This is the wall by which an electronics box of some 6 kg hangs on the back of a robot's column, with heights taken from the table and widths from the middle. The column's flat rear face has M6 threads at ±46 mm, at heights of 40, 100 and 160 mm, and a cable window 72 mm wide from 45 to 155 mm; inside the box a rectifier with M6 threads at ±38 mm (heights 258 and 309) and a controller with M3 holes at ±40 mm (177 and 233) are fixed to the wall and give it their heat, beside an M4 earth screw at -46 mm (height 70). Lids close the box at heights of 18 and 341 mm, each held by two M3 screws at ±45 mm that enter 4 mm behind the column's face, the box is 126 mm wide, and the yearly number is 400.

Everything in the box hangs on this wall, but the load is small: 6 kg about 95 mm behind the column is 5.6 N m, or some 47 N over bolts 120 mm apart. The threads decide the thickness.

The lids' M3 screws enter the end faces. In 8 mm plate they have 2.5 mm of metal on each side. The controller's blind M3 holes, 5.8 mm of thread plus the drill's point, also end inside 8 mm, so they do not show on the front.

The plate is milled from 6061, which leads the rectifier's heat away, and the edge threads are made in a jig. The window repeats the column's, with 12 mm corners. The rectifier's screws pass through from the front, above the column, where a key can reach them. The two outer upright edges are rounded to 4 mm.

The model, in build123d:

```python
"""Box front. Its z = 0 is the box's mid height, 179.5 mm over the table; the column's rear face is at y = 164."""

import math
from dataclasses import dataclass
from build123d import *

RIGHT = (1, 0, 0)
BACK = (0, 1, 0)
FRONT = (0, -1, 0)
PITCH = {3: 0.5, 4: 0.7, 5: 0.8, 6: 1.0, 10: 1.0, 12: 1.0, 16: 1.0, 36: 1.5}  # ISO metric: coarse to M6, fine above
CLEARANCE = {3: 3.4, 4: 4.5, 5: 5.5, 6: 6.6}
DRILL_POINT = 140


@dataclass
class Holes:
    """Like holes: their mouths, the way out of them, diameter and depth. kind: drilled, tapped, reamed, bored (a fit) or milled."""
    at: list
    out: tuple
    d: float
    depth: float
    kind: str = "drilled"
    through: bool = True
    counterbore: tuple = None
    countersink: float = 0

    @property
    def core(self):
        return round(self.d - PITCH[self.d], 2) if self.kind == "tapped" else self.d

    @property
    def drilled_depth(self):
        return self.depth + (1.5 * PITCH[self.d] + 0.1 if self.kind == "tapped" and not self.through else 0)


def tapped(at, out, d, depth, through=False):
    return Holes(at, out, d, depth, "tapped", through)


def clear(at, out, d, depth, **more):
    return Holes(at, out, CLEARANCE[d], depth, **more)


def both(*points):
    return [(side * x, y, z) for x, y, z in points for side in (1, -1)]


def tan(degrees):
    return math.tan(math.radians(degrees))


COLUMN_BACK = 164
COLUMN_BACK_WALL = 10
BOX_Z, BOX_TOP = 15, 344
WINDOW_HALF, WINDOW_LOW, WINDOW_HIGH, WINDOW_R = 36, 45, 155, 12  # cable way into the box
BOX_BOLTS = tapped(both(*[(46, COLUMN_BACK, z) for z in (40, 100, 160)]), BACK, 6, COLUMN_BACK_WALL, True)
BOX_HALF = 63
BOX_FRONT_T = 8
BOX_CORNER = 4
BOX_MID = (BOX_Z + BOX_TOP) / 2
BOX_INSIDE = COLUMN_BACK + BOX_FRONT_T
LID_CAP = 3
WALL_HALF_H = (BOX_TOP - BOX_Z) / 2 - LID_CAP
CONTROLLER_Z = 205
RECTIFIER_Z = 283.5
FRONT_EARTH_AT = (-46, BOX_INSIDE, 70)  # earths the front plate and the column that it is bolted to
FRONT_HOLES = dict(
    bolts=clear([(x, BOX_INSIDE, z - BOX_MID) for x, _, z in BOX_BOLTS.at], BACK, 6, BOX_FRONT_T),
    rectifier=clear(both(*[(38, BOX_INSIDE, RECTIFIER_Z - BOX_MID + k * 25.5) for k in (-1, 1)]), BACK, 6, BOX_FRONT_T),
    earth=tapped([Vector(FRONT_EARTH_AT) - (0, 0, BOX_MID)], BACK, 4, BOX_FRONT_T, True),
    controller=tapped(both(*[(40, BOX_INSIDE, CONTROLLER_Z - BOX_MID + k * 28) for k in (-1, 1)]), BACK, 3, 5.8))
FRONT_EDGE_SCREWS = [tapped(both((45, COLUMN_BACK + BOX_FRONT_T / 2, k * WALL_HALF_H)), (0, 0, k), 3, 8) for k in (1, -1)]


def revolved(profile):
    """The solid of a profile of (radius, height) about z."""
    with BuildPart(mode=Mode.PRIVATE) as solid:
        with BuildSketch(Plane.XZ):
            Polygon(*profile, align=None)
        revolve(axis=Axis.Z)
    return solid.part


def hole_profile(h):
    r = h.d / 2
    if h.counterbore:
        mouth = [(h.counterbore[0] / 2, 0), (h.counterbore[0] / 2, -h.counterbore[1]), (r, -h.counterbore[1])]
    elif h.countersink:
        mouth = [(h.countersink / 2, 0), (r, r - h.countersink / 2)]
    else:
        mouth = [(r, 0)]
    if h.through or h.kind in ("bored", "milled"):
        depth = h.depth + 0.2 * h.through
        end = [(r, -depth), (0, -depth)]
    else:
        step = [(r, -h.depth)] if h.kind == "tapped" else []
        end = [*step, (h.core / 2, -h.drilled_depth), (0, -h.drilled_depth - h.core / 2 / tan(DRILL_POINT / 2))]
    return [(0, 0.2), (mouth[0][0], 0.2), *mouth, *end]


def drill(*patterns):
    """Takes these holes out of the piece that is being built."""
    for h in patterns:
        tool = revolved(hole_profile(h))
        with Locations(*[Location(Plane(p, z_dir=h.out)) for p in h.at]):
            add(tool, mode=Mode.SUBTRACT)


def prism(sketch, low, high, plane=Plane.XY, mode=Mode.ADD, taper=0):
    """Extrudes a sketch from one height over a plane to another."""
    return extrude(plane.offset(low) * sketch, high - low, dir=plane.z_dir, mode=mode, taper=taper)


def oblong(x0, x1, y0, y1, r=0):
    with BuildSketch(mode=Mode.PRIVATE) as s:
        with Locations(((x0 + x1) / 2, (y0 + y1) / 2)):
            RectangleRounded(x1 - x0, y1 - y0, r) if r else Rectangle(x1 - x0, y1 - y0)
    return s.sketch


ALONG_Y = Plane((0, 0, 0), x_dir=RIGHT, z_dir=FRONT)  # sketches in x and z; heights are -y


def window_outline():
    return oblong(-WINDOW_HALF, WINDOW_HALF, WINDOW_LOW, WINDOW_HIGH, WINDOW_R)


def box_front_section():
    with BuildSketch(mode=Mode.PRIVATE) as s:
        add(oblong(-BOX_HALF, BOX_HALF, COLUMN_BACK, BOX_INSIDE))
        fillet(s.vertices().group_by(Axis.Y)[0], BOX_CORNER)
    return s.sketch


with BuildPart() as front:
    prism(box_front_section(), -WALL_HALF_H, WALL_HALF_H)
    prism(Pos(0, -BOX_MID) * window_outline(), -BOX_INSIDE, -COLUMN_BACK, ALONG_Y, Mode.SUBTRACT)
    drill(*FRONT_HOLES.values(), *FRONT_EDGE_SCREWS)

result = front.part
```
